Between a brake caliper's cylinder and its moving piston, a flexible cover must keep out water, salt and pad dust. Measured forward from the cylinder's mouth, the housing has a groove 64 mm across from -7 to -3 mm, and a 61 mm opening ahead of it. The 47.92 mm piston has a groove 44.5 mm across from 0 to 3.2 mm when retracted, and the pad's plate then stands at 7 mm. The piston moves out 21.5 mm as the pads wear, plus 1.5 mm when parking, and it turns when wound back for new pads. Brake fluid may touch the cover. Make it for 20,000 calipers a year, one in each.

Some 23 mm of travel has to come out of a space about 6 mm wide and 13 mm long, so the wall is folded. Three 1 mm walls lie one inside another, 1.1 mm apart. Unrolled they give about 28 mm of length, against 27 mm needed with worn pads and the brake parked, so the rubber is not pulled tight.

The folds stop 6 mm ahead of the mouth, 1 mm short of the pad's plate. The innermost wall clears the piston by 1 mm.

At the outer end a bead, 0.4 mm larger in radius than its groove, snaps into the housing and stays there. At the inner end a lip of 43.1 mm bore grips the piston's groove, yet lets the piston turn. EPDM stands both weather and glycol fluid, and a compression mould can part on the two beads.

The part in FreeCAD (millimetres):

```python
"""Piston boot."""

import math

import FreeCAD as App
import Part
from FreeCAD import Vector

MOUTH_Y = 88
BOOT_Y, BOOT_GROOVE_D, BOOT_GROOVE_W, BOOT_MOUTH_D = 81, 64, 4, 61
BOOT_WALL, BOOT_GAP, BOOT_FOLD, BOOT_GRIP, LIP_GRIP = 1, 1.1, 6, 0.4, 0.7
PISTON_Y = 38
LIP_Z, LIP_W, LIP_D = 50, 3.2, 44.5  # the boot's groove


def outline(points):
    """A face in the XZ plane through (x, z) or (x, z, corner radius), with square corners."""
    corners = [Vector(p[0], 0, p[1]) for p in points]
    bends = []
    for i, (x, z, *radius) in enumerate(points):
        corner, r = corners[i], radius[0] if radius else 0
        before = (corners[i - 1] - corner).normalize() * r
        after = (corners[(i + 1) % len(corners)] - corner).normalize() * r
        middle = corner + (before + after) * (1 - math.sqrt(0.5))
        bends.append((corner + before, middle, corner + after))
    edges = []
    for i, (start, middle, end) in enumerate(bends):
        edges.append(Part.makeLine(bends[i - 1][2], start))
        if len(points[i]) > 2:
            edges.append(Part.Arc(start, middle, end).toShape())
    return Part.Face(Part.Wire(edges))


def turned(profile):
    """A profile of (radius, z) revolved about z."""
    return outline(profile).revolve(Vector(0, 0, 0), Vector(0, 0, 1), 360)


def boot_faces():
    """The boot's outer face from the housing's bead to the piston's, and its inner face; z = 0 is the cylinder's mouth."""
    walls = [BOOT_MOUTH_D / 2 - 0.3 - k * (BOOT_WALL + BOOT_GAP) for k in range(3)]
    seat, lip, large, small = BOOT_Y - MOUTH_Y, PISTON_Y + LIP_Z - MOUTH_Y, BOOT_WALL + BOOT_GAP / 2 - 0.05, BOOT_GAP / 2 - 0.05
    bead_r, lip_r, top, low = BOOT_GROOVE_D / 2 + BOOT_GRIP, LIP_D / 2 - LIP_GRIP, lip + LIP_W - 0.2, seat + 0.8
    outer = [(bead_r, seat + 0.2, 0.5), (bead_r, seat + BOOT_GROOVE_W - 0.2, 0.5), (walls[0], seat + BOOT_GROOVE_W - 0.2), (walls[0], BOOT_FOLD, large), (walls[1] - BOOT_WALL, BOOT_FOLD, large),
             (walls[1] - BOOT_WALL, low + BOOT_WALL, small), (walls[2], low + BOOT_WALL, small), (walls[2], top, 1), (lip_r, top, 0.5)]
    inner = [(lip_r, lip + 0.2, 0.5), (walls[2] - BOOT_WALL, lip + 0.2), (walls[2] - BOOT_WALL, low, large), (walls[1], low, large), (walls[1], BOOT_FOLD - BOOT_WALL, small),
             (walls[0] - BOOT_WALL, BOOT_FOLD - BOOT_WALL, small), (walls[0] - BOOT_WALL, seat + 0.2)]
    return outer, inner


outer, inner = boot_faces()

result = turned(outer + inner)
Part.show(result)
```
